We need 20,000 a year of the sleeve that a user twists, with up to 5 N m and often oily hands, to close a hand-brace drill chuck. Measured from its rear edge with the chuck almost shut, it screws on an M24 x 1.5 external thread lying between 4 and 18 mm and runs on a 22.47 mm pilot from 21.5 to 45.5 mm; ahead of that it must clear a turning piece of 9.45 mm radius that tapers from 49.2 mm to 8.25 mm radius at 52.5 mm. Three hardened jaws, with backs sloping 20 degrees from 7.6 mm radius at 56.5 mm down to their tips at 65.5 mm, must be wedged inward with 2,800 N of axial force as it screws back, and be free to spread to 11.25 mm radius when it moves 10 mm forward, all within 35 mm across.

The jaws dictate the inside: a 22.5 H8 bore, which is their widest spread, then a 20 degree cone that narrows to a 13 mm mouth at 59.5 mm. That leaves the tips standing 6 mm out, and the cone clears the turning piece.

I turn it from C45 bar, with thread, bore and cone in one holding so that they share an axis, and the nose in a second. The jaws bear on narrow lines, so the cone is induction hardened and ground; the thread stays soft. An 18 mm thread ends in a relief 24.4 mm across and 3 mm long. The thinnest wall between thread and cone is there, 1.9 mm under the waist, and 2,800 N over 157 mm² is only 18 N/mm².

Two bands 30 mm across carry a rolled diamond knurl 0.35 mm deep for oily hands, with a smooth 28.2 mm waist between them. The outside is satin chrome.

The part in FreeCAD (millimetres):

```python
"""Shell."""

import FreeCAD as App
import Part
from FreeCAD import Vector
from math import radians, tan

EDGE = 0.3
SHELL_D, SHELL_L, REAR_CHAMFER = 30, 59.5, 1.2
WAIST_D, WAIST_FROM, WAIST_TO, WAIST_FLANK, WAIST_BLEND = 28.2, 15.4, 35.4, 1.2, 2
NOSE_D, NOSE_L = 18, 9.8
KNURL_TEETH, KNURL_ANGLE, KNURL_DEPTH = 75, 30, 0.35  # rolled diamond knurl
MOUTH_D, CONE_ANGLE = 13, 20  # the cone behind the mouth has the slope of the jaws' backs
BORE_D = 22.5
THREAD_D = 24
NUT_L, NUT_RELIEF_D, NUT_RELIEF_L = 18, 24.4, 3
SLOPE = tan(radians(CONE_ANGLE))
KNURL_ROOT_R = SHELL_D / 2 - KNURL_DEPTH
KNURL_RISE = 2 * KNURL_ROOT_R * tan(radians(180 / KNURL_TEETH)) / tan(radians(KNURL_ANGLE))  # a diamond's length
KNURL_ROWS = int((SHELL_L - NOSE_L) / KNURL_RISE) + 2
NOSE_SLOPE = (SHELL_D - NOSE_D) / 2 / NOSE_L
CONE_FROM = SHELL_L - (BORE_D - MOUTH_D) / 2 / SLOPE
SHELL_OUTSIDE = [
    (SHELL_D / 2 - REAR_CHAMFER, 0), (SHELL_D / 2, REAR_CHAMFER),
    (SHELL_D / 2, WAIST_FROM), (WAIST_D / 2, WAIST_FROM + WAIST_FLANK),
    (WAIST_D / 2, WAIST_TO - WAIST_FLANK), (SHELL_D / 2, WAIST_TO),
    (SHELL_D / 2, SHELL_L - NOSE_L), (NOSE_D / 2 + EDGE * NOSE_SLOPE, SHELL_L - EDGE), (NOSE_D / 2 - EDGE, SHELL_L)]
SHELL_INSIDE = [
    (THREAD_D / 2 + EDGE, 0), (THREAD_D / 2, EDGE),
    (THREAD_D / 2, NUT_L), (NUT_RELIEF_D / 2, NUT_L),
    (NUT_RELIEF_D / 2, NUT_L + NUT_RELIEF_L), (BORE_D / 2, NUT_L + NUT_RELIEF_L),
    (BORE_D / 2, CONE_FROM), (MOUTH_D / 2 + EDGE * SLOPE, SHELL_L - EDGE),
    (MOUTH_D / 2 + EDGE * SLOPE + EDGE, SHELL_L)]
ORIGIN, X_AXIS, Z_AXIS = Vector(0, 0, 0), Vector(1, 0, 0), Vector(0, 0, 1)

# A stave of the wall, one knurl tooth wide
wall = Part.Face(Part.makePolygon([
    Vector(r, 0, z) for r, z in [*SHELL_OUTSIDE, *reversed(SHELL_INSIDE), SHELL_OUTSIDE[0]]]))
stave = wall.revolve(ORIGIN, Z_AXIS, 360 / KNURL_TEETH).rotated(ORIGIN, Z_AXIS, -180 / KNURL_TEETH)
waist_corners = [
    edge for edge in stave.Edges
    if isinstance(edge.Curve, Part.Circle) and abs(edge.Curve.Radius - WAIST_D / 2) < 0.01]
stave = stave.makeFillet(WAIST_BLEND, waist_corners)

# Right- and left-hand grooves of 90 degrees, which cut only the two raised bands
groove_profile = Part.Face(Part.makePolygon([
    Vector(-KNURL_DEPTH, 0, -KNURL_RISE),
    Vector(KNURL_DEPTH, -2 * KNURL_DEPTH, -KNURL_RISE),
    Vector(KNURL_DEPTH, 2 * KNURL_DEPTH, -KNURL_RISE),
    Vector(-KNURL_DEPTH, 0, -KNURL_RISE)]))
upright_groove = groove_profile.extrude(Vector(0, 0, 2 * KNURL_RISE))
for hand in 1, -1:
    slanted_groove = upright_groove.rotated(ORIGIN, X_AXIS, hand * KNURL_ANGLE)
    for row in range(KNURL_ROWS):
        groove = slanted_groove.translated(Vector(SHELL_D / 2, 0, row * KNURL_RISE))
        stave = stave.cut(groove)

first, *others = [
    stave.Solids[0].rotated(ORIGIN, Z_AXIS, tooth * 360 / KNURL_TEETH)
    for tooth in range(KNURL_TEETH)]

# Merge the staves' faces, cones and blends included, into whole rings
unify = Part.ShapeUpgrade.UnifySameDomain(first.multiFuse(others))
unify.build()
result = unify.shape()
Part.show(result)
```
